Four wrist cables, two of 5 mm and two of 4 mm, run through a robot's forearm inside a steel drive tube that spins at up to 4,000 rpm. Something must keep them off it. Measure from the mouth of a bore in the wrist housing, 25 mm across and 14.5 mm deep, which holds the piece's front end. The drive tube has a 30 mm bore. At its far end a thin ball bearing, 25 mm inside and 4 mm wide, lies at 710 to 714 mm. The piece turns with the wrist, by ±180°. Temperature may rise by 35 K. One is needed per robot, 300 a year.

The piece is a drawn 6061-T6 tube, 26 mm outside and 22 mm inside. It stands 2 mm clear of the spinning tube all round, and the cables fill only a sixth of its bore.

It is 733 mm long: 12 mm sits in the housing, and the far end reaches past the bearing. Aluminium grows more than steel, by 733 × 11.7 × 10⁻⁶ × 35 = 0.3 mm. So only the front is bonded. The rear journal slides in the bearing's inner ring, and its shoulder stops 1 mm short of the ring.

Sliding would wear bare aluminium, so the tube is hard-anodised and the journal greased. Both journals are turned to 24.94 mm, which allows for the coating's growth. The ends are alike, so the tube fits either way round. Broken edges in the bore protect the cables.

The model, in OpenSCAD:

```openscad
// J4 sleeve. z = 0 is its front end, 12 mm inside the mouth of the housing's bore, and z runs toward the bearing.
//
// The values named _X count from the elbow's axis, which puts that mouth at -641.

$fn = 96;

SLIDE = 0.03;

FOREARM = 835;

J4_BELT_X = 67;
WRIST_LENGTH = 194;  // wrist centre to the output of J4
DRIVE_TUBE_END_X = J4_BELT_X + 6;

// keeps the wrist's cables off the drive tube
J4_SLEEVE = [26, 22];
SLEEVE_JOURNAL = 12;
SLEEVE_BEARING = [25, 32, 4];

// the sleeve grows more than the steel tube round it, so its hard-anodised rear journal slides in the bearing, with grease
SLEEVE_FLOAT = 1;
SLEEVE_COAT = 0.03;

J4_SLEEVE_X = [
    WRIST_LENGTH - SLEEVE_JOURNAL - FOREARM,
    DRIVE_TUBE_END_X + SLEEVE_JOURNAL - SLEEVE_BEARING[2] - SLEEVE_FLOAT
];
J4_SLEEVE_L = J4_SLEEVE_X[1] - J4_SLEEVE_X[0];
SLEEVE_END_R = (SLEEVE_BEARING[0] - SLIDE - SLEEVE_COAT) / 2;

J4_SLEEVE_END = [
    [J4_SLEEVE[1] / 2, 0.5],
    [J4_SLEEVE[1] / 2 + 0.5, 0],
    [SLEEVE_END_R - 0.3, 0],
    [SLEEVE_END_R, 0.3],
    [SLEEVE_END_R, SLEEVE_JOURNAL],
    [J4_SLEEVE[0] / 2, SLEEVE_JOURNAL]
];
J4_SLEEVE_PROFILE = concat(
    J4_SLEEVE_END,
    [for (i = [len(J4_SLEEVE_END) - 1 : -1 : 0])
        [J4_SLEEVE_END[i][0], J4_SLEEVE_L - J4_SLEEVE_END[i][1]]]
);

// A profile of (radius, z) revolved about z.
module turned(profile) {
    rotate_extrude() polygon(profile);
}

module sleeve() {
    turned(J4_SLEEVE_PROFILE);
}

sleeve();
```
